- Closes the rear of a motor tube in the palm of a prosthetic hand and covers live terminals. A stretched silicone glove lies over it.
- Tube: 24 mm outside. A groove 23.26 mm across runs from 8.7 to 10.3 mm ahead of the tube's end; a ramp 1 mm long leads out of it toward that end.
- A wire slot 2.5 mm wide runs from the tube's end to 14.8 mm. At least its last 3 mm must stay open.
- Room: 30 mm across, and 3 mm beyond the tube's end.
- A workshop takes it off by hand to reach a plug, perhaps once a year, and it must go back on without tools.
- Nothing loads it but the glove and knocks.
- 500 a year.

Hand removal and an existing groove point to a snap fit. Acetal is springy and insulates, and at 500 a year it is turned from rod without paying for a mould.

The cap is 27 mm across and 12 mm long, with a 1.7 mm floor and a 24.8 mm bore. Its mouth ends 10.3 mm up the tube, which leaves 4.5 mm of the wire slot open.

A full bead of 23.3 mm would have to stretch the whole rim by 0.7 mm on 24, about 3 %. So I mill the bead away in three places and leave three short lugs. A rim that is free to bend out of round between them takes far less force.

The rim needs room to bend. Each lug has to rise 0.35 mm, which draws the wall between the lugs in by about 0.3 mm. A close bore of 24.1 mm would leave it only 0.05 mm to the tube. It would jam there and have to stretch after all, which would make the cap much harder to pull off by hand. So the bore is 24.8 mm, in the milled gaps too. That gives 0.4 mm of room and leaves a wall of 1.1 mm; the lugs in the groove and the floor on the tube's end locate the cap. The gaps leave each lug 2.7 mm wide at its tip, so that none can drop into the 2.5 mm wire slot.

The lugs have a ramp of about 20° at the mouth for pushing on. Their inner side is square; the ramp in the tube's groove lifts them when the cap is pulled. A 2 mm radius round the floor's edge spares the glove.

The model, in OpenSCAD:

```openscad
// Motor cap.

$fn = 96;

PLAY = 0.1;
RUN = 0.04;
BEND_ROOM = 0.8;  // on the diameter: the wall between the lugs draws in by 0.3 mm as they rise
HOUSING_D = 24;
// three lugs in the cap snap into a groove, over ramps of 20 degrees
BEAD_D = 23.3;
BEAD_L = 1.6;
BEAD_RAMP = 1;
BEAD_GAPS = [60, 180, 300];
BEAD_GAP = 85;
BEAD_CUTTER = 6;
MOTOR_CAP_D = 27;
MOTOR_CAP_L = 12;
MOTOR_CAP_T = 1.7;

CAP_DEPTH = MOTOR_CAP_L - MOTOR_CAP_T;
CAP_BORE = HOUSING_D + BEND_ROOM;
BOTTOM_R = 2;
RIM_R = 0.5;
LUG_ROOT = 0.3;  // how far the lugs reach into the wall
eps = 0.01;

module cup() {
    difference() {
        rotate_extrude()
            hull() {
                translate([0, -MOTOR_CAP_T])
                    square([1, MOTOR_CAP_L]);
                translate([MOTOR_CAP_D / 2 - BOTTOM_R, BOTTOM_R - MOTOR_CAP_T])
                    circle(BOTTOM_R);
                translate([MOTOR_CAP_D / 2 - RIM_R, CAP_DEPTH - RIM_R])
                    circle(RIM_R);
            }
        cylinder(d = CAP_BORE, h = CAP_DEPTH + eps);
    }
}

module bead() {
    rotate_extrude()
        polygon([
            [(HOUSING_D + PLAY - RUN) / 2, CAP_DEPTH],
            [BEAD_D / 2, CAP_DEPTH - BEAD_RAMP],
            [BEAD_D / 2, CAP_DEPTH - BEAD_L],
            [CAP_BORE / 2 + LUG_ROOT, CAP_DEPTH - BEAD_L],
            [CAP_BORE / 2 + LUG_ROOT, CAP_DEPTH]
        ]);
}

// A gap between two lugs, with the round ends that the cutter leaves.
module gap() {
    a = BEAD_GAP / 2;
    polygon([
        [0, 0],
        CAP_BORE * [cos(a), -sin(a)],
        CAP_BORE * [cos(a), sin(a)]
    ]);
    for (end = [-a, a])
        rotate(end)
            translate([(CAP_BORE - BEAD_CUTTER) / 2, 0])
                circle(d = BEAD_CUTTER);
}

module lugs() {
    difference() {
        bead();
        translate([0, 0, CAP_DEPTH - 2 * BEAD_L])
            linear_extrude(2 * BEAD_L + eps)
                union() {
                    circle(d = CAP_BORE - BEAD_CUTTER);
                    for (angle = BEAD_GAPS)
                        rotate(angle)
                            gap();
                }
    }
}

union() {
    cup();
    lugs();
}
```
